An instant camera needs 300,000 front shells a year to carry its lens, flash and release and keep daylight off the film. Positions are x from the centre plane, y from the back door's face and z from the table: caps meet it at x ±63.65 with screws at y 39.6, z 12 and 84; chassis screw seats lie at y 36, (x, z) = (±48, 88) and (±30, 13); the top cover's skin ends at y 19.85, and its tongue runs on to y 21.5, and at both ends, beyond x ±54.9, under the shell to y 28.3; a 108 mm sheet leaves upwards at y 22.3, past a film flap, 113.4 x 11 mm, that is stuck under the shell in front of the slot and shades it. The front takes a 42 mm ring encoder and lens barrel at (0, 74), y 47, with screws at x ±9, an 11 mm flash window at (26, 112) and mirror at (−26, 112), 5 mm keys at (−30, 28) and (36, 28), and a lever on a 4.4 mm stem at (49, 56), swinging 14° with a 3 mm wide finger 7 mm out; a square tripod nut, 11.1 x 4.8 mm, sits at y 33.4. The main board's front lies at y 34.1 and carries the release switch, whose underside is at z 48 and x 55.4, and two foam seals: a ring 3 mm thick behind the flash window, and a wall 4 mm thick round the sockets at the left cap's port, x −67 to −41 and z 20 to 64.3. A foam strip on the chassis, y 10.3 to 15.3, presses on the shell's base.

Everything on the front hangs from this shell, so it is one PC-ABS moulding with 1.5 mm walls, thinned to 0.9 mm at the top beside the exit slot, and a raised panel, 83 mm wide, that brings the lens's seat to y 47. Bosses on the inside of the front wall reach back to the chassis seats, which leaves no screw heads on the front.

The exit slot is 114 mm wide and gives the sheet 3 mm at each side. Behind the flash window a tube runs back towards the board and ends 2.1 mm short of it, where it squeezes the 3 mm foam ring; together they keep the window's daylight from the film. The mirror lies in a closed pocket, 0.6 mm below its rim.

The ends of the slot for the lever's finger stop its swing, and a cup below holds its return spring. A walled pocket in the base keeps the tripod nut from turning.

Slides form the feet, the tripod hole and the side bosses. The gate sits in the lens panel, where the barrel hides it.

CAD program (CadQuery, mm):

```python
"""Front shell."""

from math import radians, sin, tan
import cadquery as cq

HALF, TOP, FOOT = 69.35, 124.3, 0.3
DEPTH = 44
WALL, DRAFT, SEAM, PLAY = 1.5, 0.6, 0.15, 0.1
CAP_X = HALF - 5.7
SHELL_X = CAP_X - SEAM
LIP_X = CAP_X - 1.2
FRONT_R = 5
SEAM_Z = 115.3  # between door and top cover
SPLIT_Y, SKIRT_Y = 20, 9.4  # where the front shell begins, above and below
EXIT_W, EXIT_Y, EXIT_T = 114, 27, 0.9  # print slot, and the shell's wall beside it
FOOT_X = 62.3
PILOT = 1.6
CLEAR = 2.3
BOSS = 4.2
KEY_D = 5
KEY_L = 2.9
TALL_SWITCH = 7
RETURN_SPRING = dict(wire=0.3, outer=2.6, active_coils=8, free_length=8.5, fitted_length=6.4)
WELL_T = 1.2
STEM_D = 4.4
STEM_L = 2.35
FLAP = (EXIT_W - 0.6, 11, 0.075)
FLAP_Y = SPLIT_Y + 0.2 + FLAP[1] / 2
LENS_PANEL_W = 83
LENS_PANEL_Y = 47
LENS_PANEL_Z = (38, 124.8)
LENS_Z = 74
RING_ENCODER_D = 42
BARREL_SCREWS = (-9, 9)
FLASH, MIRROR, EYE_D = (26, 112), (-26, 112), 11
MIRROR_T = 1
GLASS_SINK = 0.6
MIRROR_Y = LENS_PANEL_Y - GLASS_SINK - MIRROR_T
FLASH_SEAL = (11, 5, 3)
SQUEEZE = 0.29
PORT_SEAL_X, PORT_SEAL_Z, PORT_SEAL_W, PORT_SEAL_T = (-67, -41), (20, 64.3), 4, 4
FRONT_KEYS = [(-30, 28), (36, 28)]
SHUTTER, FINGER_AT, FINGER, SHUTTER_SWING, PAD = (49, 56), 7, (3, 2.6), 14, (3, 2)
FINGER_X = SHUTTER[0] + FINGER_AT
FINGER_Z = SHUTTER[1] - FINGER[1] / 2
RELEASE_Z = FINGER_Z - PAD[1] - 4.7
TRIPOD_Y, NUT = 33.4, (11.1, 4.8)  # square nut 1/4-20 UNC
MAIN_Y = DEPTH - KEY_L - TALL_SWITCH  # the side of the main board that carries the parts
PORT_SEAL_Y = MAIN_Y + (1 - SQUEEZE) * PORT_SEAL_T
TOWER_Y, SHELL_SCREWS = 36, [(-48, 88), (48, 88), (-30, 13), (30, 13)]
FRONT_SCREWS = [(39.6, 12), (39.6, 84)]
SIDE_BOSS_X = 56
X, Y, Z = cq.Vector(1, 0, 0), cq.Vector(0, 1, 0), cq.Vector(0, 0, 1)
LEAN = tan(radians(DRAFT))


def span(size, middle=0):
    return middle - size / 2, middle + size / 2


def rib(x, y, z, along=None):
    """A block between limits. Along the given axis it narrows by the draft, from the first limit to the second."""
    k = 2 if along is None else [X, Y, Z].index(along)
    limits, axes = [x, y, z] * 2, [X, Y, Z] * 2
    root, tip = limits[k]
    origin = cq.Vector(*(root if i == k else sum(limits[i]) / 2 for i in range(3)))
    return (
        cq.Workplane(cq.Plane(origin, axes[k + 1], axes[k] * (tip - root)))
        .rect(*(abs(b - a) for a, b in limits[k + 1:k + 3]))
        .extrude(abs(tip - root), taper=0 if along is None else DRAFT)
    )


def peg(at, way, d, length):
    """A boss or round pocket with 1 degree of draft."""
    return cq.Solid.makeCone(d / 2, d / 2 - length * tan(radians(1)), length, cq.Vector(at), way)


def pin(at, way, d, length):
    return cq.Solid.makeCylinder(d / 2, length, cq.Vector(at), way)


def shell_form(inset):
    """The front shell's outside, or the room that lies `inset` within it and is open at the sides."""
    low, high = LENS_PANEL_Z
    form = (
        rib(span(2 * (SHELL_X + inset)), (SKIRT_Y, DEPTH - inset), (FOOT + inset, TOP + PLAY - inset), Y)
        .faces(">Y").edges(">Z or <Z").fillet(FRONT_R - inset)
    )
    outline = (
        cq.Sketch()
        .rect(LENS_PANEL_W - 2 * inset, high - low - 2.4 * inset)
        .vertices().fillet(8 - inset)
    )
    panel = (
        cq.Workplane(cq.Plane(cq.Vector(0, EXIT_Y, (low + high - 0.4 * inset) / 2), X, Y))
        .placeSketch(outline)
        .extrude(LENS_PANEL_Y - EXIT_Y - inset, taper=DRAFT)
        .faces(">Y").edges().fillet(2 - inset)
    )
    return form.union(panel)


def exit_z(y):
    """Height of the shell's underside beside the print slot."""
    return TOP + PLAY - EXIT_T - (y - SKIRT_Y) * LEAN


inside, floor = DEPTH - WALL, FOOT + WALL
seat_z = FINGER_Z - RETURN_SPRING["fitted_length"]

room = shell_form(WALL).cut(
    rib(span(NUT[0] + 3), (DEPTH, TRIPOD_Y - 6), (0, floor + NUT[1] + 2), Y)  # housing of the tripod nut
)
shell = (
    shell_form(0)
    .cut(room)
    .cut(rib(span(2 * HALF), (0, SPLIT_Y), (SEAM_Z, TOP + 1)))
    .cut(rib(span(EXIT_W), (0, EXIT_Y), (SEAM_Z, TOP + 1)))  # exit slot
)

# rebate for the flap and the top cover's tongue, and the skirt's lead-in for the foam strip
end = FLAP_Y + FLAP[1] / 2 + 0.2
shell = shell.cut(
    cq.Workplane("YZ")
    .polyline([(0, SEAM_Z), (end, SEAM_Z), (end, exit_z(end)), (0, exit_z(0))]).close()
    .polyline([(SKIRT_Y, FOOT + 0.5), (SKIRT_Y + 2.2, floor + 0.1), (SKIRT_Y, floor + 0.1)]).close()
    .extrude(HALF, both=True)
)

# Ribs that squeeze the port's seal
back = PORT_SEAL_X[1] - PORT_SEAL_W / 2
for z in span(PORT_SEAL_Z[1] - PORT_SEAL_Z[0] - PORT_SEAL_W + 1.3, sum(PORT_SEAL_Z) / 2):
    shell = shell.union(rib((SEAM - LIP_X, back), (inside, PORT_SEAL_Y), span(1.1, z), Y))
shell = shell.union(rib(span(1.1, back), (inside, PORT_SEAL_Y), (PORT_SEAL_Z[0] + 0.8, PORT_SEAL_Z[1] - 0.8), Y))

for s in (-1, 1):
    for y, z in FRONT_SCREWS:  # bosses for the screws of the caps, on webs that reach the front wall
        shell = (
            shell
            .union(rib((s * SIDE_BOSS_X, s * LIP_X), (y, inside), span(1.2, z)))
            .union(peg((s * SIDE_BOSS_X, y, z), X * s, BOSS + 0.2, LIP_X - SIDE_BOSS_X))
            .cut(peg((s * LIP_X, y, z), X * -s, PILOT + 0.1, 5.4))
        )
    shell = shell.union(rib(span(1.9, s * FOOT_X), (SKIRT_Y + 1, DEPTH - FRONT_R - 1), (FOOT + 1, 0), Z))

shell = (
    shell
    .cut(rib(span(NUT[0] + 0.5), (TRIPOD_Y - 6, TRIPOD_Y + NUT[0] / 2 + PLAY), (floor + 0.16, floor + NUT[1] + 0.6), Y))
    .cut(rib(span(NUT[0] - 2), (TRIPOD_Y, inside - 1), (floor + 1.5, floor + NUT[1]), Y))
    .cut(pin((0, TRIPOD_Y, 0), Z, 6.8, 3))
)
for x, z in SHELL_SCREWS:
    shell = (
        shell
        .union(peg((x, inside, z), -Y, BOSS, inside - TOWER_Y))
        .cut(peg((x, TOWER_Y, z), Y, PILOT + 0.1, 6))
    )
for x, z in FRONT_KEYS:
    shell = shell.cut(pin((x, DEPTH, z), -Y, KEY_D + 0.3, WALL))
for x in BARREL_SCREWS:
    shell = shell.cut(pin((x, LENS_PANEL_Y, LENS_Z), -Y, CLEAR, WALL))
shell = shell.cut(pin((0, LENS_PANEL_Y, LENS_Z), -Y, 10, WALL))  # for the camera's cable

# Holes for the ring encoder's two pegs and three pins
lens = cq.Workplane("XZ", origin=(0, LENS_PANEL_Y, LENS_Z))
shell = (
    shell
    .cut(lens.polarArray(RING_ENCODER_D / 2 - 1.3, -45, 90, 2).circle(0.8).extrude(WELL_T))
    .cut(lens.pushPoints([(1.3 - RING_ENCODER_D / 2, 0)]).rect(1.2, 4.4).extrude(WALL))
)

behind = cq.Vector(FLASH[0], LENS_PANEL_Y - WALL, FLASH[1])
tube = LENS_PANEL_Y - WALL - MAIN_Y - (1 - SQUEEZE) * FLASH_SEAL[2]
shell = (
    shell
    .union(peg(behind, -Y, EYE_D + 2.6, 1))  # ledge of the flash window, and a tube that keeps its daylight from the film
    .union(peg(behind, -Y, 8, tube))
    .cut(peg(behind - Y * tube, Y, 5.6, tube))
    .cut(pin(behind, Y, EYE_D + 0.2, WALL))
    .union(peg((MIRROR[0], LENS_PANEL_Y - WALL, MIRROR[1]), -Y, EYE_D + 2.6, 1.3))  # floor of the mirror's pocket
    .cut(pin((MIRROR[0], MIRROR_Y, MIRROR[1]), Y, EYE_D + PLAY, GLASS_SINK + MIRROR_T))
)

drop = (FINGER_AT + FINGER[0] / 2) * sin(radians(SHUTTER_SWING))  # the slot's ends stop the lever
shell = (
    shell
    .union(peg((SHUTTER[0], inside, SHUTTER[1]), -Y, 7.2, STEM_L - WALL - SEAM))
    .cut(pin((SHUTTER[0], DEPTH, SHUTTER[1]), -Y, STEM_D + 0.35, 4))
    .cut(rib(span(FINGER[0] + 1.6, FINGER_X), (inside, DEPTH), (FINGER_Z - drop, FINGER_Z + FINGER[1])))
    .union(rib(span(5.2, FINGER_X), (inside, inside - 3), (seat_z - 1.2, FINGER_Z - 3)))  # cup for the lever's spring
    .cut(rib(span(RETURN_SPRING["outer"] + 0.3, FINGER_X), (inside, inside - 3), (seat_z, FINGER_Z)))
    .union(rib(span(5.2, FINGER_X), (inside, MAIN_Y + 1), (RELEASE_Z - 1.3, RELEASE_Z), Y))  # takes the push on the release switch
)

result = shell
```
